Up to 400 W has to leave a vacuum pump's aluminium base through water, 2 L/min at 5 to 25 °C and 3 bar, without the water touching the base. The pipe lies 3 mm deep in a groove, cut to match it, in the flat underside; measured from the pump's axis, clips hold its centre line at 80 mm radius, at 90°, 180° and 270° from the outlet, and its ends lie 125 mm out, 53 mm to each side of the outlet's centre line, in sockets bored 10.1 mm and 7 mm deep. It must clear a cover of 73 mm radius and four 19 mm hexagon legs, 100 mm out at 45° to the outlet. Hoses can pull down with 200 N at 146 mm out, and saddles grip the pipe from 90.5 to 105.5 mm out; we make 500 a year.

A single bent pipe of 304, 10 × 1.5 mm, keeps the water away from the aluminium and has no joint under the base.

- Loop: 250° at 80 mm radius, 2 mm outside the cover and 4 mm inside the corners of the two legs beside it.
- Leads: straight tangents from the loop would run 80 mm off the centre line, into the legs. A 35° bend on each side brings them in to 53 mm. These bends have a 20 mm radius, two pipe diameters.
- Contact: sunk 3 mm, the pipe touches the groove over 11.6 mm of its 31.4 mm girth.
- Water: the 7 mm bore gives 33.3 cm³/s ÷ 38.5 mm² = 0.87 m/s. The rise is 400 W ÷ (0.033 kg/s × 4,190 J/kg K) = 3 K.
- Hose pull: the lever from saddle to socket mouth is 40.5 mm, so 200 N × 40.5 mm ÷ 74.6 mm³ = 109 MPa, against about 205 MPa yield.

The part in CadQuery (millimetres):

```python
"""Cooling pipe."""

from math import cos, radians, sin
import cadquery as cq

PIPE_D = 10
PIPE_WALL = 1.5
PIPE_Y = 53
PIPE_END = 125
LOOP_R, LOOP_BEND_R, LOOP_ANGLE = 80, 20, 35
LOOP_SLANT = ((LOOP_R + LOOP_BEND_R) * cos(radians(LOOP_ANGLE)) - LOOP_BEND_R - PIPE_Y) / sin(radians(LOOP_ANGLE))
LOOP_LEAD = PIPE_END - (LOOP_R + LOOP_BEND_R) * sin(radians(LOOP_ANGLE)) - LOOP_SLANT * cos(radians(LOOP_ANGLE))


def pipe_path():
    c, s = cos(radians(LOOP_ANGLE)), sin(radians(LOOP_ANGLE))
    lead_x = PIPE_END - LOOP_LEAD
    bend_x = lead_x - LOOP_BEND_R * s
    bend_y = PIPE_Y + LOOP_BEND_R * (1 - c)
    return (
        cq.Workplane("XY")
        .moveTo(PIPE_END, -PIPE_Y)
        .lineTo(lead_x, -PIPE_Y)
        .tangentArcPoint((bend_x, -bend_y), relative=False)
        .lineTo(LOOP_R * s, -LOOP_R * c)
        .threePointArc((-LOOP_R, 0), (LOOP_R * s, LOOP_R * c))
        .lineTo(bend_x, bend_y)
        .tangentArcPoint((lead_x, PIPE_Y), relative=False)
        .lineTo(PIPE_END, PIPE_Y)
    )


result = (
    cq.Workplane("YZ", origin=(PIPE_END, -PIPE_Y, 0))
    .circle(PIPE_D / 2)
    .circle(PIPE_D / 2 - PIPE_WALL)
    .sweep(pipe_path())
)
```
